A drone propeller has four hinged blades on upright posts, and the posts need holding at their top ends. That is this part's job. 2,000 a year, for 500 drones with four propellers each.

From the propeller's axis, the posts stand at 20 mm radius, 90° apart. Each has a shoulder 5.9 mm across, on which the part rests, and above it a tip 4.47 mm across and 2.5 mm long. An M3 screw with a 5.7 mm head goes into each tip and must clamp the part on the shoulder, with up to 2 kN. A 14 mm washer lies under the part round each post.

Below, on a 25 mm circle at 45° to the posts, are the four screws that fix the propeller to its motor. They have 5.7 mm heads and are put in last, from above, with this part in place.

At 7,000 rpm each post pulls outward here with 450 N. The pulls of opposite posts balance.

Since opposite pulls balance, a flat plate that ties the four posts together is enough. It is 3 mm thick, 0.5 mm more than the tips are long, so the screw heads clamp the plate and never bottom on the posts.

The contact under those heads is small. Between a 5.7 mm head and a 4.5 mm hole lie 9.6 mm², and 2 kN presses there with about 210 MPa. 7075-T6 bears that with twice the strength in hand.

Each post sits in a lobe of 10 mm radius, which covers the washer. Beside the hole 15.5 x 3 mm remains, so 450 N gives 10 MPa.

Between the lobes, round notches of 4.2 mm radius let the motor screws through. Their heads pass with 0.3 mm to spare, and the propeller can be mounted as one balanced unit. The notches leave each lobe a neck of 10.8 x 3 mm, the plate's narrowest section, where 450 N gives 14 MPa. That is still little for 7075-T6. The plate's outline is laser-cut. The tips have only 0.03 mm of play in their holes, and a reamer would follow a laser-cut hole that is out of place, so the four post holes are drilled and reamed in one clamping on a machining centre. They are chamfered below, and the plate is anodised.

The model, in CadQuery:

```python
"""Upper hub plate."""

from math import atan2, cos, degrees, hypot, radians, sin, sqrt
import cadquery as cq

PIVOT_R, HUB_LOBE_R, HUB_NOTCH_AT = 20, 10, 13.5
HUB_T = 3
HUB_LEAD_IN = 0.15
POST_TIP_HOLE = 4.5


def polar(radius, angle):
    return radius * cos(radians(angle)), radius * sin(radians(angle))


def hub_plan():
    """Four lobes, with round notches that let a driver through to the propeller screws."""
    notch_r = hypot(PIVOT_R - HUB_NOTCH_AT / sqrt(2), HUB_NOTCH_AT / sqrt(2)) - HUB_LOBE_R
    pivot, notch = cq.Vector(PIVOT_R, 0), cq.Vector(*polar(HUB_NOTCH_AT, 45))
    x, y, _ = (pivot + (notch - pivot) * (HUB_LOBE_R / (HUB_LOBE_R + notch_r))).toTuple()
    join_r, join_angle = hypot(x, y), degrees(atan2(y, x))
    plan = cq.Workplane("XY").moveTo(x, -y)
    for angle in range(0, 360, 90):
        plan = plan.threePointArc(
            polar(PIVOT_R + HUB_LOBE_R, angle), polar(join_r, angle + join_angle)
        ).threePointArc(
            polar(HUB_NOTCH_AT - notch_r, angle + 45), polar(join_r, angle + 90 - join_angle)
        )
    return plan.close()


plate = (
    hub_plan()
    .extrude(HUB_T)
    .cut(
        cq.Workplane("XY")
        .polarArray(PIVOT_R, 0, 360, 4)
        .circle(POST_TIP_HOLE / 2)
        .extrude(HUB_T)
    )
)

# On the underside, from where the posts go in.
result = (
    plate.faces("<Z")
    .edges(cq.selectors.RadiusNthSelector(0))
    .chamfer(HUB_LEAD_IN)
)
```
